Two of these stiffen the back of an upright plate that carries a vertical motor and its fan wheel, 65 kg together, whose weight acts 133 mm in front of the plate. The upright is 322.5 mm high and stands on a round base plate of 480 mm; from the shaft axis its back face is at 139.35 mm, each rib stands 76 mm to one side, the motor's M10 bolts are 108 mm to each side at 77 and 255 mm above the base plate, and the base plate's own bolts lie at 220 mm straight behind the axis and at 155.6 mm behind and to each side, all with 20 mm washers. The motor runs at 57.5 turns a second and must not rock in step with that; 240 pieces a year are needed.

Stiffness against rocking matters more here than strength, and depth gives it cheaply. The rib is a tapered plate on edge, 6 mm thick, 62 mm deep at its foot and 18 mm at the top.

The taper follows the load. The weight bends the upright by 65 x 9.81 x 0.133 = 85 N m up to the lower motor bolts, and this fades to nothing at the upper ones. At the lower bolts the rib is still 51 mm deep, and the pair alone would see 85,000 / (2 x 6 x 51² / 6) = 16 MPa.

It runs the upright's full height of 322.5 mm, so one straight weld line joins them. The foot ends 201 mm behind the axis, well inside the base plate's edge, and the bolts on either side stay open to a spanner.

Laser-cut mild steel suits a flat piece that is welded on two edges. It is painted with the finished motor base.

The part in build123d (millimetres):

```python
"""Shelf rib. The origin is the corner where the upright's back face meets the top of the base plate; x runs backward, away from the motor, and y up."""

from build123d import *

SCROLL_Z = 1932
SCROLL_H = 270
SCROLL_TOP = SCROLL_Z + SCROLL_H
FLANGE_GAP = 2.5
MOUNT_T = 6
SHELF_TOP = 2533
MOUNT_Z = SCROLL_TOP + FLANGE_GAP + MOUNT_T
RIB_TOP = 18
RIB_FOOT = 62


def outline(plane, corners):
    """A face through corners (u, v) or (u, v, radius)."""
    with BuildSketch(plane) as sketch:
        Polygon(*[c[:2] for c in corners], align=None)
        for u, v, radius in (c for c in corners if len(c) == 3):
            fillet(sketch.vertices().sort_by_distance((u, v, 0))[0], radius)
    return sketch.sketch


h = SHELF_TOP - MOUNT_Z
with BuildPart() as piece:
    extrude(outline(Plane.XY, [(0, 0), (RIB_FOOT, 0), (RIB_TOP, h, 6), (0, h)]), MOUNT_T / 2, both=True)

result = piece.part
```
